In a wheel-hub motor, this part holds the stator on the fixed axle and passes on 15 N m of peak torque. Positions run along the axle from the stator's middle, outboard positive. The stator has a 60 mm bore and is 28 mm long; its wiring ring starts at 35.3 mm radius on the inboard side. The axle's seat is 20.03 mm, for a press fit in a 20 mm bore, with a round-ended 6 x 6 x 14 mm key centred at +3 and standing 2.5 mm proud. A 22 mm collar ends at -5, and a bearing whose inner ring is 24.4 mm across starts at +13. Turning bearing bosses of 25 mm radius reach in to -19 and +12. Leads leave the axle between -17.5 and -6.5, on the key's side, and go outward to the winding. A sensor board lies against -22.5, held by two M2.5 screws at 30.5 mm radius, 56 degrees apart; their middle is 60 degrees anticlockwise from the key, seen from outboard. 600 a year.

Stator and axle must run true to each other, so bore and stator seat are turned in one chucking, from 6061, which also leads the winding's heat to the axle. The keyway is broached afterwards.

The seat is 60.08 mm, a press fit in the stator, and a 68 mm flange stops the stator inboard while staying inside the wiring ring. The part is hollowed to 26.5 mm radius from both sides, which leaves 1.5 mm round the turning bosses. Between the hollows a web from -5 to +9 carries the torque. On the key it gives 15 N m / 10 mm = 1500 N over 8 × 2.5 mm, or 75 MPa.

A 24 mm hub runs on to +12.8. It is smaller than the bearing's inner ring, so it can touch nothing that turns, and it traps the carrier between collar and bearing with 0.2 mm of play. A notch 10 mm wide and 7.5 mm deep lets the leads out. Two blind M2.5 threads in the flange take the board.

The part in FreeCAD (millimetres):

```python
"""Stator carrier."""

import FreeCAD as App
import Part
from FreeCAD import Vector
from math import cos, radians, sin

PITCH = {2.5: 0.45, 3: 0.5, 4: 0.7, 5: 0.8, 6: 1.0, 8: 1.25}
LEAD_IN = 0.4
STATOR_PRESS = 0.08
CAP_SEAT = 25
BEARING = (17, 40, 12)  # 6203
OUTER_BEARING_Z = CAP_SEAT - BEARING[2]
STACK_HALF = 14
STATOR_BORE_R = 30
CARRIER_FLANGE_R, CARRIER_ROOM_R, CARRIER_BACK, CARRIER_WEB = 34, 26.5, -22.5, (-5, 9)
CARRIER_HUB = (12, OUTER_BEARING_Z - 0.2)  # it keeps the carrier between collar and bearing
LEAD_NOTCH = (10, 7.5)
AXLE_SEAT_D = 20
KEY_W = 6
HALL_BOLT_R = 30.5
HALL_BOLT_ANGLE = 28
HALL_AT = 150


def polar(r, angle):
    return r * cos(radians(angle)), r * sin(radians(angle))


def turned(corners):
    """Revolves corners (r, z) about z."""
    points = [Vector(r, 0, z) for r, z in corners]
    profile = Part.Face(Part.makePolygon(points + points[:1]))
    return profile.revolve(Vector(0, 0, 0), Vector(0, 0, 1), 360)


def tap_drill(d, depth):
    """Diameter and depth of the hole under a blind thread."""
    return round(d - PITCH[d], 2), depth + 3 * PITCH[d]


def tap_underneath(points, z, d, depth):
    """Cutters for blind threads that go up from z."""
    core, deep = tap_drill(d, depth)
    bit = turned([(0, 0), (d / 2, 0), (d / 2, depth), (core / 2, depth), (core / 2, deep), (0, deep + 0.3 * core)])
    return [bit.translated(Vector(x, y, z)) for x, y in points]


def block(size, at=(0, 0, 0)):
    """A box that stands on at."""
    return Part.makeBox(*size, Vector(at[0] - size[0] / 2, at[1] - size[1] / 2, at[2]))


CARRIER_HOLES = [polar(HALL_BOLT_R, HALL_AT + s * HALL_BOLT_ANGLE) for s in (1, -1)]
KEYWAY_TO = AXLE_SEAT_D / 2 + 2.8

seat, bore, (back, front) = STATOR_BORE_R + STATOR_PRESS / 2, AXLE_SEAT_D / 2, CARRIER_WEB
carrier = turned([
    (bore + LEAD_IN, back), (CARRIER_ROOM_R, back), (CARRIER_ROOM_R, CARRIER_BACK),
    (CARRIER_FLANGE_R, CARRIER_BACK), (CARRIER_FLANGE_R, -STACK_HALF), (seat, -STACK_HALF),
    (seat, STACK_HALF - 1), (seat - 0.5, STACK_HALF), (CARRIER_ROOM_R, STACK_HALF),
    (CARRIER_ROOM_R, front), (CARRIER_HUB[0], front), CARRIER_HUB,
    (bore, CARRIER_HUB[1]), (bore, back + LEAD_IN),
])
keyway = block((KEY_W, KEYWAY_TO, CARRIER_HUB[1] - back), (0, KEYWAY_TO / 2, back))
notch = block((LEAD_NOTCH[0], CARRIER_FLANGE_R, LEAD_NOTCH[1]), (0, CARRIER_FLANGE_R, CARRIER_BACK))
carrier = carrier.cut(keyway).cut(notch)
for bit in tap_underneath(CARRIER_HOLES, CARRIER_BACK, 2.5, 6):
    carrier = carrier.cut(bit)

result = carrier
Part.show(result)
```
